The service door at the back of an equipment cabinet also lets in the cooling air. Heights are from the floor, sideways sizes from the centre line.
- Door height 132 to 934; seams with the side covers at 205 each side, gap 0.8 mm.
- Mains socket, face 50 x 51.5 mm, centred at height 200. It stays on the frame and must remain reachable with the door closed.
- Two M4 threads in the frame at 45 each side, height 224, hold the door shut.
- Air must enter above the upper shelf, at height 620, through two snap-in filters: flange 148 mm square, cut-out 125 x 125, for a flat wall of about 4 mm.
- It hangs on pegs and lifts off rearwards.
- Someone may lean on it with 250 N.
- 100 a year; injection moulds of this size are out of the question.

I form the door from 4 mm ABS in a hollow tool and rout the openings. The sheet thickness is also what the filters' barbs want.

It is 409.2 mm wide, which leaves half the gap at each seam. Just above the socket the face steps inward by some 46 mm, then leans forward at about 6.5 degrees as a flat field. The filters need that flat: they sit at height 682, 80 mm to each side of the middle, with 12 mm between their flanges.

Near each cut-out are two 4.5 mm holes at opposite corners. The door is screwed down by them while it is routed, and the filter's flange hides them afterwards.

The socket shows through a 64 x 68 mm window, about 7 to 8 mm clear all round, so the door can lift off its pegs. The two screw holes lie just outside that window.

The part in FreeCAD (millimetres):

```python
"""Rear panel."""

import FreeCAD as App
import Part
from FreeCAD import Vector
from math import cos, hypot, radians, sin, tan

SKIRT, RIM, SHELL = 132, 934, 4
HALF = (277.5, 257)
SEAM_Y, SPLAY, REAR_CORNER, PANEL_HALF, GAP = -124, 1, 85, 205, 0.8
REAR = [(SKIRT, 324), (270, 320.5), (305, 274), (795, 218), (845, 251.2), (RIM, 249)]  # height, rear face
INTAKES, INTAKE_CUT = [(s * 80, 682) for s in (-1, 1)], (125, 125, 9)  # in the door, above the upper shelf: the standard cut-out of a 148 filter
FIXTURE_HOLES = [(s * 67, s * 67) for s in (-1, 1)]  # at two corners of each, under the filter's flange: the door is screwed down by these to be routed
REAR_LAP_Z = (340, 760)
INLET_Z = 200
DOOR_SCREWS = [(s * 45, 224) for s in (-1, 1)]
METRIC = {2.5: (0.45, 4.5, 2, 2.9), 3: (0.5, 5.5, 2.5, 3.4), 4: (0.7, 7, 3, 4.5),
          5: (0.8, 8.5, 4, 5.5), 6: (1, 10, 5, 6.6), 8: (1.25, 13, 6, 9), 12: (1.75, 18, 10, 13.5)}


def at_height(pair, z):
    return pair[0] + (pair[1] - pair[0]) * (z - SKIRT) / (RIM - SKIRT)


def side_x(y, z):
    return at_height(HALF, z) + (y - SEAM_Y) * tan(radians(SPLAY))


def rear_y(z, inset=0):
    """The rear face at a height: the straight runs of REAR, rounded where they meet."""
    def straight(h):
        k = max([0] + [i for i in range(len(REAR) - 1) if h >= REAR[i][0]])
        (a, p), (b, q) = REAR[k:k + 2]
        return p + (q - p) * (h - a) / (b - a)
    slope = sum((straight(z + d + 18) - straight(z + d - 18)) / 36 for d in range(-18, 19, 3)) / 13
    return sum(straight(z + 3 * d) * (12 - abs(d)) for d in range(-11, 12)) / 144 - inset * hypot(1, slope)


def plan(z, inset=0):
    """The outline of the cabinet's rear part at a height. It ends square at the front."""
    rear, s, c = REAR_CORNER - inset, sin(radians(SPLAY)), cos(radians(SPLAY))
    back = rear_y(z, inset)
    rear_x = side_x(back - rear, z) - REAR_CORNER / c
    half_turn = radians((90 - SPLAY) / 2)

    start = Vector(side_x(SEAM_Y - 40, z) - inset / c, SEAM_Y - 40, z)
    end = Vector(rear_x + rear * c, back - rear - rear * s, z)
    middle = Vector(rear_x + rear * cos(half_turn), back - rear + rear * sin(half_turn), z)
    top = Vector(rear_x, back, z)

    def left(p):
        return Vector(-p.x, p.y, p.z)
    return Part.Wire([
        Part.LineSegment(left(start), start).toShape(),
        Part.LineSegment(start, end).toShape(),
        Part.Arc(end, middle, top).toShape(),
        Part.LineSegment(top, left(top)).toShape(),
        Part.Arc(left(top), left(middle), left(end)).toShape(),
        Part.LineSegment(left(end), left(start)).toShape(),
    ])


def rear_body(inset, past=20):
    heights = [SKIRT - past + k * (RIM - SKIRT + 2 * past) / 46 for k in range(47)]
    return Part.makeLoft([plan(z, inset) for z in heights], True, False, False, 8)


def rounded_block(width, height, radius, depth):
    """A block centred on the origin, with its corners rounded along z."""
    block = Part.makeBox(width, height, depth, Vector(-width / 2, -height / 2, -depth / 2))
    return block.makeFillet(radius, [e for e in block.Edges if e.BoundBox.ZLength > depth / 2])


INLET_WINDOW = (64, 68, 8)
DOOR_LEAN = (rear_y(REAR_LAP_Z[0]) - rear_y(REAR_LAP_Z[1])) / (REAR_LAP_Z[1] - REAR_LAP_Z[0])


def intake_place(x, z):
    turn = App.Rotation(Vector(-1, 0, 0), Vector(0, -DOOR_LEAN, 1), Vector(0, 1, DOOR_LEAN), "ZXY")
    return App.Placement(Vector(x, rear_y(z), z), turn)


width = 2 * PANEL_HALF - GAP
panel = Part.makeBox(width, 400, RIM - SKIRT, Vector(-width / 2, 100, SKIRT))
panel = panel.common(rear_body(0)).cut(rear_body(SHELL))

hole_radius = METRIC[4][3] / 2
inlet_place = App.Placement(Vector(0, 200, INLET_Z), App.Rotation(Vector(1, 0, 0), 90))
cutters = [rounded_block(*INLET_WINDOW, 400).transformed(inlet_place.toMatrix())]
for x, z in DOOR_SCREWS:
    cutters.append(Part.makeCylinder(hole_radius, 400, Vector(x, 0, z), Vector(0, 1, 0)))

for x, z in INTAKES:
    place = intake_place(x, z).toMatrix()
    cutters.append(rounded_block(*INTAKE_CUT, 4 * SHELL).transformed(place))
    for u, v in FIXTURE_HOLES:
        hole = Part.makeCylinder(hole_radius, 4 * SHELL, Vector(u, v, -2 * SHELL))
        cutters.append(hole.transformed(place))

for cutter in cutters:
    panel = panel.cut(cutter)

result = panel
Part.show(result)
```
